This part bolts a servo motor to its machine and carries the front bearing and shaft seal. Measure from the mounting face, with positions (across, up) from the axis, seen from the shaft end.

- Machine: pilot 80 j6, 3 high; four 7 mm holes on a 100 mm circle at 45°.
- Motor housing: begins 10 behind the face, bore 78.00 to 78.02, sealed by a 75 x 1.5 O-ring. M4 threads at (-24, 38) and each quarter turn; a 3 mm dowel stands out 4 at (17, 38.7).
- Bearing: 47 diameter, 14 wide, front face 7.5 behind. It carries 348 N radially and must be held both ways.
- Seal: 35 diameter, 7 wide, inner face 4.5 behind.
- Shaft shoulder: 4 ahead of the face.
- Shaft circlip: 1.2 thick, on the bearing's front face, reaching 13.4 from the axis. It goes on from the front, before the seal.
- Windings begin 27.5 behind.

It runs at about 95 °C and is hosed down. We build 3,000 a year.

A380 is die-cast, then turned from both sides, because pilot, seal seat, bearing seat and spigot must share one axis. At 3,000 a year the die saves cutting the pockets and recesses from solid.

The 7 mm holes fill the corners of the 89.4 mm square plate. The M4 screws therefore sit beside them, in bulges of 9 mm radius, with their heads in counterbores 4.5 mm deep in the mounting face. The cast recess behind leaves a 4 mm web.

A 56 mm hub gives 4.5 mm of wall round the bearing, less a little draft. The bearing stands against a shoulder, and a groove behind it takes a retaining ring. The hub ends 26 mm back, 1.5 mm short of the windings.

The spigot is 77.97 mm and 6 long. Its 75.6 mm groove leaves the O-ring 1.2 mm, a 20% squeeze. The pilot ends 1 mm short of the shaft's shoulder, so a hub drawn home does not rub.

CAD program (CadQuery, mm):

```python
"""Front flange."""

from math import cos, radians, sin, tan
import cadquery as cq

FLANGE_T = 10
CLEAR = {2.5: 2.9, 3: 3.4, 4: 4.5}
DOWEL_D = 3
DOWEL_FREE = 3.03
DOWEL_DEPTH = 4.5
GROOVE_D, GROOVE_W = 75.6, 2
LEAD_IN = 0.5
FLANGE_W, FLANGE_R, FLANGE_DRAFT = 89.4, 4, 1
BOLT_CIRCLE, BOLT_HOLE = 100, 7
PILOT_D, PILOT_H, PILOT_WALL = 80, 3, 3
FRONT_SCREW = (-24, 38)  # one of four, a quarter turn apart
BULGE_R = 9
FRONT_SINK_D, FRONT_SINK = 8, 4.5
FRONT_DOWEL = (17, 38.7)
FLANGE_RIM, FLANGE_POCKET = 2, 3  # pockets in the mounting face core it out
BORE_D, SPIGOT_D, SPIGOT_L, SPIGOT_WALL = 78, 77.97, 6, 3
FLANGE_WEB = 4
SEAL_D = 35
SEAL_LIP_D = 31
X_SEAL = -4.5  # its inner face
FRONT_BEARING = (20, 47, 14)  # 6204
X_FRONT_BEARING = -7.5  # its outer face
X_FRONT_RING = X_FRONT_BEARING - FRONT_BEARING[2]
FRONT_GROOVE_D, FRONT_GROOVE_W = 49.5, 1.85  # DIN 472, 47
FRONT_HUB_D, X_FRONT_HUB, FRONT_RELIEF_D = 56, -26, 42


def pinwheel(u, v):
    """A place and its three fellows, a quarter turn apart."""
    return [(u, v), (-v, u), (-u, -v), (v, -u)]


def polar(r, angle):
    return r * cos(radians(angle)), r * sin(radians(angle))


def turned(profile):
    """Revolves a profile of (r, z) about z."""
    return cq.Workplane("XZ").polyline(profile).close().revolve(360, (0, 0, 0), (0, 1, 0))


def tube(inner, outer, z0, z1):
    return turned([(inner / 2, z0), (outer / 2, z0), (outer / 2, z1), (inner / 2, z1)])


def drafted(wire, depth, taper):
    """A body that narrows downwards from an outline."""
    end = wire.offset2D(-depth * tan(radians(taper)), "intersection")[0]
    return cq.Solid.makeLoft([wire, end.moved(cq.Location((0, 0, -depth)))], True)


def drill_point(d):
    return d / 2 / tan(radians(59))


def reamed(d):
    """A dowel's hole, with its lead-in and the pilot drill's end."""
    pilot, deep = DOWEL_D - 0.2, DOWEL_DEPTH + 0.6
    return turned([(0, 0), (d / 2 + 0.3, 0), (d / 2, 0.3), (d / 2, DOWEL_DEPTH), (pilot / 2, DOWEL_DEPTH), (pilot / 2, deep), (0, deep + drill_point(pilot))])


def flange_outline():
    plate = (
        cq.Sketch()
        .rect(FLANGE_W, FLANGE_W)
        .vertices()
        .fillet(FLANGE_R)
        .reset()
        .push(pinwheel(*FRONT_SCREW))
        .circle(BULGE_R)
        .reset()
        .clean()
        .faces()
        .val()
    )
    # Where the bulges leave the straight sides
    corners = []
    for p in plate.Vertices():
        near, far = sorted((abs(p.X), abs(p.Y)))
        if abs(far - FLANGE_W / 2) < 0.001 and near < FLANGE_W / 2 - FLANGE_R - 1:
            corners.append(p)
    return plate.fillet2D(3, corners).outerWire()


BOLTS = [polar(BOLT_CIRCLE / 2, 45 + 90 * k) for k in range(4)]
SPIGOT_END = -FLANGE_T - SPIGOT_L
SPIGOT_GROOVE = -FLANGE_T - 2
SPIGOT = [(SPIGOT_D / 2 - LEAD_IN, SPIGOT_END), (SPIGOT_D / 2, SPIGOT_END + 2 * LEAD_IN), (SPIGOT_D / 2, -FLANGE_T)]
SEAL_BORE = [(SEAL_D / 2 + LEAD_IN, PILOT_H), (SEAL_D / 2, PILOT_H - 2 * LEAD_IN), (SEAL_D / 2, X_SEAL), (SEAL_LIP_D / 2, X_SEAL)]
FRONT_SEAT = [(FRONT_BEARING[1] / 2 + LEAD_IN, X_FRONT_HUB), (FRONT_BEARING[1] / 2, X_FRONT_HUB + LEAD_IN), (FRONT_BEARING[1] / 2, X_FRONT_BEARING),
              (FRONT_RELIEF_D / 2, X_FRONT_BEARING), (FRONT_RELIEF_D / 2, X_SEAL - 1.2), (SEAL_LIP_D / 2, X_SEAL - 1.2)]
PILOT_DISH = [(SEAL_D / 2 + PILOT_WALL, PILOT_H), (SEAL_D / 2 + PILOT_WALL + 0.5, 0), (PILOT_D / 2 - PILOT_WALL - 0.5, 0), (PILOT_D / 2 - PILOT_WALL, PILOT_H)]
HUB_END = (FRONT_HUB_D / 2 - 0.7, X_FRONT_HUB)
HUB_RECESS = [(FRONT_HUB_D / 2 - 0.35, SPIGOT_END), (FRONT_HUB_D / 2, -FLANGE_WEB), (SPIGOT_D / 2 - SPIGOT_WALL - 0.6, -FLANGE_WEB), (SPIGOT_D / 2 - SPIGOT_WALL, SPIGOT_END)]


def flange_pockets():
    rim, r = FLANGE_W / 2 - FLANGE_RIM, PILOT_D / 2 + 1
    pockets = []
    for near, far in ((7, 29.5), (-7, -18.5)):
        wedge = (
            cq.Sketch()
            .push([((near + far) / 2, rim - r / 4)])
            .rect(abs(far - near), r / 2)
            .reset()
            .circle(r, mode="s")
            .reset()
            .vertices()
            .fillet(1)
            .reset()
            .faces()
            .val()
        )
        pockets.append(drafted(wedge.outerWire(), FLANGE_POCKET, 6))
    return [pocket.rotate(cq.Vector(0, 0, 0), cq.Vector(0, 0, 1), 90 * k) for pocket in pockets for k in range(4)]


pilot = PILOT_D / 2
flange = cq.Workplane(obj=drafted(flange_outline(), FLANGE_T, FLANGE_DRAFT))
# Pilot, dished round the seal's boss
flange = flange.union(turned([(0, 0), (pilot, 0), (pilot, PILOT_H - LEAD_IN), (pilot - LEAD_IN, PILOT_H), (0, PILOT_H)]))
flange = flange.cut(turned(PILOT_DISH).faces("<Z").edges().fillet(1))
for pocket in flange_pockets():
    flange = flange.cut(pocket)
# Spigot and bearing hub
flange = (
    flange.union(turned([(0, -FLANGE_T), (0, X_FRONT_HUB), HUB_END, HUB_RECESS[0], *SPIGOT]))
    .cut(turned(HUB_RECESS).faces(">Z").edges().fillet(1.5))
    .cut(tube(GROOVE_D, BORE_D + 1, SPIGOT_GROOVE, SPIGOT_GROOVE - GROOVE_W))
    .cut(turned([(0, PILOT_H), *SEAL_BORE, *FRONT_SEAT[::-1], (0, X_FRONT_HUB)]))
    .cut(tube(FRONT_RELIEF_D, FRONT_GROOVE_D, X_FRONT_RING, X_FRONT_RING - FRONT_GROOVE_W))
)
# Screws from the mounting face, dowel from the rear
flange = (
    flange.copyWorkplane(cq.Workplane("XY"))
    .pushPoints(BOLTS)
    .hole(BOLT_HOLE)
    .copyWorkplane(cq.Workplane("XY"))
    .pushPoints(pinwheel(*FRONT_SCREW))
    .cboreHole(CLEAR[4], FRONT_SINK_D, FRONT_SINK)
    .cut(reamed(DOWEL_FREE).translate((*FRONT_DOWEL, -FLANGE_T)))
)

result = flange
```
